One part, please, to hold either lens of a laser cutting head: 400 a year, two per head. Both lenses are 25 mm across and 3 thick at the edge, with one flat face. Measure from that flat, with the curved side in front. The beam needs 21 mm clear. An O-ring 21 x 2, squeezed to 1.7, and a bought ring threaded M26 x 0.5, 5 long, hold the lens from the front.

In the first place the cell slides 1.5 mm each way in a 29 mm bore in aluminium. A 3 mm pin on an eccentric moves it. The pin comes in from the side, 3.5 behind the flat, ends 12.8 from the beam's axis and also swings 1.5 sideways.

In the second place the cell stands in a 31 mm pocket whose floor is 7 behind the flat. Four M3 set screws, level with the flat, shift it by up to 1 mm. An O-ring 26 x 2 presses on its front end, squeezed to 1.7 against a face 13.7 in front.

Brass is less likely to seize in an aluminium bore than aluminium would be, and it turns cleanly, fine thread included. The cell is turned from both ends.

The outside is 28.96 for the sliding bore, which leaves 1.02 all round in the pocket, enough for the centring. Length follows from the second place: 7 behind the flat and 13.7 - 1.7 = 12 in front, so 19 mm.

The lens lies on a shoulder with a 21 mm bore, which supports 2 mm of its rim. Its seat is 25.1 across. In front of that the bore opens to M26 x 0.5, 6 mm long, with a relief groove behind the thread.

The pin swings sideways as it lifts, so it runs in a groove right round the cell, 3.04 wide. The root is 25 across: it clears the pin's end by 0.3 and leaves 2 mm of wall. The groove ends 2 mm behind the flat, so the M3 set screws clear it.

CAD program (build123d, mm):

```python
"""Lens cell. Z runs forward from its back end; the lens's flat lies at z = 7."""

import math
from collections import namedtuple
from build123d import *

SLIP = 0.04
BEAM_BORE = 21
LENS_D = 25
CELL_D = 29
CELL_L = 19
CELL_SHOULDER = 7
CELL_GROOVE = 3.5
Feature = namedtuple("Feature", "kind side sizes")
FEATURES = []  # the features of the pieces built so far, in order


def feature(kind, side=None, **sizes):
    FEATURES.append(Feature(kind, side, sizes))


def chamfered(profile):
    """(diameter, z, chamfer) corners as (radius, z) points."""
    points, out = [Vector(p[0] / 2, p[1]) for p in profile], []
    for k, (corner, given) in enumerate(zip(points, profile)):
        cut = [corner + (other - corner).normalized() * given[2] for other in (points[k - 1], points[(k + 1) % len(points)])] if len(given) > 2 else [corner]
        out += [(p.X, p.Y) for p in cut]
    return out


def half_section(profile):
    return Face(Wire.make_polygon([(r, 0, z) for r, z in chamfered(profile)]))


def spun(profile):
    return Solid.revolve(half_section(profile), 360, Axis.Z)


def ring(bore, outside, z0, z1):
    return spun([(bore, z0), (outside, z0), (outside, z1), (bore, z1)])


def cut(*solids):
    add(list(solids), mode=Mode.SUBTRACT)


def turned(profile):
    revolve(half_section(profile), Axis.Z)
    feature("turned", profile=chamfered(profile))


def grooved(mouth, root, z0, z1):
    cut(ring(*sorted((root, mouth + math.copysign(0.2, mouth - root))), z0, z1))
    feature("groove", mouth=mouth, root=root, z0=z0, z1=z1)


def screw_cut(thread, relief=2.5):
    """A fine thread from its free end, with the relief groove behind it."""
    start, end = thread["from"][2], thread["to"][2]
    grooved(thread["d"], thread["d"] + (-1.6 if thread["male"] else 0.5), *sorted((end, end + math.copysign(relief, end - start))))
    feature("thread", d=thread["d"], pitch=thread["pitch"], male=thread["male"], start=start, end=end)


def thread(d, pitch, z0, z1, male):
    return {"male": male, "d": d, "pitch": pitch, "from": [0, 0, z0], "to": [0, 0, z1]}


CELL_THREADS = [thread(26, 0.5, CELL_L, CELL_L - 6, False)]

d, seat, bore = CELL_D - SLIP, LENS_D + 0.1, CELL_THREADS[0]["d"]
with BuildPart() as cell:
    turned([(BEAM_BORE, 0), (d, 0, 0.3), (d, CELL_L, 0.2), (bore, CELL_L), (bore, CELL_L - 7.5), (seat, CELL_L - 7.5), (seat, CELL_SHOULDER), (BEAM_BORE, CELL_SHOULDER)])
    grooved(d, 25, CELL_GROOVE - 1.52, CELL_GROOVE + 1.52)
    screw_cut(CELL_THREADS[0], relief=1.5)

result = cell.part
```
